A robot pours milk from a steel pitcher held by its handle. This part reaches from the robot's adapter to that handle. Distances in mm from the adapter's face, along the tool axis.

- The adapter offers a boss 35.96 across and 12 long, with four radial M4 threads 6 from the face, at 45° to the handle's direction. M4 x 16 countersunk screws go in from outside. The boss is hollow and open to the robot's wrist; to keep water out, it goes in with sealant and the screws with thread locker.
- The handle is a flat strap, 14 wide and 2 thick, crossing the axis squarely. Its middle lies at 84, its near face 25 from the axis. Two holes in it are 16 apart.
- Inside the handle lies a block 8 thick with two M4 threads. M4 x 50 screws pull it toward this part, their heads on the side away from the pitcher.
- Full, the pitcher weighs 1 kg; allow 3 kg.
- It is rinsed often. 120 a year.

A thick round bar suits both ends: a socket for the boss, and solid metal for the clamp. I turn it from 6061-T6, 58 mm across and 106 mm long, with the outer end rounded to 10 mm, and paint it.

The socket takes the 36 mm boss with an 11 mm wall, deep enough to sink the M4 heads. Bored to 36 mm, it leaves the boss 0.04 mm of play, so it is masked when the bar is painted. The bore runs on to 60 mm. The 47.5 mm beyond what the boss needs takes out 48,000 mm³, or 0.13 kg the arm need not carry. It still ends 20 mm before the clamp screws' counterbores.

A flat milled 25 mm from the axis, from 64 mm to the end, is the handle's bed. It is 29 mm wide, so the strap cannot rock.

The screws cross the bar 16 mm apart. Their 8 mm counterbores end 15 mm beyond the axis: 40 mm of bar, 2 of strap and 8 of block add up to the 50 mm screw.

CAD program (CadQuery, mm):

```python
"""Pitcher holder."""

import math

import cadquery as cq

CLEAR = {3: 3.4, 4: 4.5, 5: 5.5, 6: 6.6, 8: 9}
SPIGOT = 12
LEAD = 0.5
NECK_ANGLES, SUNK, SUNK_HEAD_D = (45, 135, 225, 315), 0.4, 9
ADAPTER_T = 10
ADAPTER_BOSS = 36
HOLDER_D, HOLDER_LEN, HOLDER_BORE_DEPTH, HOLDER_R, HOLDER_FLAT, HOLDER_FLAT_Z = 58, 106, 60, 10, 25, 64
PITCHER_Z = 94
STRAP_T = 2
CLAMP_SPAN, CLAMP_SIZE = 16, (28, 14, 8)
SIDES = (-1, 1)


def socket_screws(body, d, r, sink_d=11):
    """Four holes countersunk at radius r into a bore d wide; farther out they are sink_d wide."""
    rise = (sink_d - SUNK_HEAD_D) / 2
    start = r - SUNK + rise
    for a in NECK_ANGLES:
        x, y = math.cos(math.radians(a)), math.sin(math.radians(a))
        plane = cq.Plane(origin=(start * x, start * y, SPIGOT / 2), xDir=(0, 0, 1), normal=(x, y, 0))
        body = body.copyWorkplane(cq.Workplane(plane)).cskHole(CLEAR[4], sink_d, 90, depth=r - d / 2 + rise + 0.1)
    return body


CLAMP_SCREWS = [(s * CLAMP_SPAN / 2, PITCHER_Z - ADAPTER_T) for s in SIDES]
CLAMP_SEAT = HOLDER_FLAT + STRAP_T + CLAMP_SIZE[2] - 50  # under the heads of the M4 x 50 clamp screws

holder = (
    cq.Workplane("XY")
    .circle(HOLDER_D / 2)
    .extrude(HOLDER_LEN)
    .faces(">Z")
    .edges()
    .fillet(HOLDER_R)
    .cut(cq.Workplane("XY").circle(ADAPTER_BOSS / 2).extrude(HOLDER_BORE_DEPTH))
    .faces("<Z")
    .edges()
    .chamfer(LEAD)
)
holder = socket_screws(holder, ADAPTER_BOSS, HOLDER_D / 2)

# bed of the handle
bed = cq.Workplane("XY", origin=(0, HOLDER_FLAT, HOLDER_FLAT_Z)).box(
    2 * HOLDER_D, HOLDER_D - HOLDER_FLAT, HOLDER_LEN - HOLDER_FLAT_Z, centered=(True, False, False)
)
holder = holder.cut(bed)

seat = cq.Workplane("XZ", origin=(0, CLAMP_SEAT, 0)).pushPoints(CLAMP_SCREWS)
holder = holder.cut(seat.circle(CLEAR[4] / 2).extrude(-HOLDER_D))
holder = holder.cut(
    cq.Workplane("XZ", origin=(0, CLAMP_SEAT, 0)).pushPoints(CLAMP_SCREWS).circle(8 / 2).extrude(HOLDER_D)
)

result = holder
```
